The lowest casing section of our vertical coolant pump joins the first stage to the inlet cap and leaves room for the inlet throat. One per pump, 8,000 a year.

Heights count from the face on which the stage above sits, z up. That stage has an inward rim with an 80.1 mm bore, 0.8 mm thick, which must be centred. The bore's lower edge has a 0.2 mm chamfer. The cap's flat floor is at z = −54, inside a skirt of 88.6 mm bore; its throat, up to 62 mm across, stands up inside your part. The first impeller's neck, 30.6 mm outside, comes down through the top. A loose seal ring of 40.7 mm outside diameter lies round it at z = 3, under a welded retainer of 56 mm.

Two outside straps, 88.2 mm apart, squeeze the casing with 5.4 kN in total. The inside is at suction pressure, in water-based coolant.

This is a spacer that must stand square under 5.4 kN, with a floor for the seal ring on top. A deep-drawn cup in 0.8 mm stainless 304 does both in one piece and needs no weld between tube and floor.

The floor stands 3 mm up on an 80 mm step, which centres the stage above with 0.1 mm play. The flat shoulder round the step carries that stage's rim. The corner at the step's foot has a 0.3 mm radius, which the rim's chamfer doesn't quite clear: the rim rides up 0.004 mm when centred, and 0.017 mm on one side with the play all taken up there. Over the casing's 54 mm height that is a lean of about 0.01 mm, which I accept. A 33 mm hole passes the impeller neck with 1.2 mm all round and leaves the ring a seat 3.85 mm wide.

The wall is 88 mm outside, so it enters the cap's skirt with 0.6 mm play and clears the straps. It goes straight down to z = −54 without a flange. Its cross-section of 219 mm² carries the clamping at 25 MPa on average. I have the edge ground to length after drawing, because the whole rim stands on the cap's floor and a wavy edge would tilt the casing.

The model, in build123d:

```python
"""Inlet chamber."""

from build123d import *

STACK_R = 44
INLET_L = 54
SHEET = 0.8
STEP_R = 40
STEP_H = 3
FLOOR_HOLE = 33


def outline(points):
    """A face through corners (u, v) or (u, v, radius)."""
    with BuildSketch() as face:
        Polygon(*[p[:2] for p in points], align=None)
        for u, v, radius in [p for p in points if len(p) == 3]:
            fillet(face.vertices().sort_by_distance((u, v, 0))[0], radius)
    return face.sketch


def sheet_section(line, t):
    """The corners of sheet that lies left of a line of (u, v, inside bend radius)."""
    ways = [(Vector(b[:2]) - Vector(a[:2])).normalized() for a, b in zip(line, line[1:])]
    near, far = [], []
    for (u, v, *bend), a, b in zip(line, ways[:1] + ways, ways + ways[-1:]):
        mitre, left = (a + b) * t / (1 + a.dot(b)), a.cross(b).Z > 0
        near.append((u, v, *[r + t * left for r in bend]))
        far.append((u - mitre.Y, v + mitre.X, *[r + t * (not left) for r in bend]))
    return near + far[::-1]


STEP = [(STEP_R, 0, 0.3), (STEP_R, STEP_H, SHEET)]  # centres in the rim above
CHAMBER_TOP = [(STACK_R, 0, SHEET), *STEP, (FLOOR_HOLE / 2, STEP_H)]
points = sheet_section([(STACK_R, -INLET_L), *CHAMBER_TOP], SHEET)

with BuildPart() as body:
    with BuildSketch(Plane.XZ):
        add(outline(points))
    revolve(axis=Axis.Z)

result = body.part
```
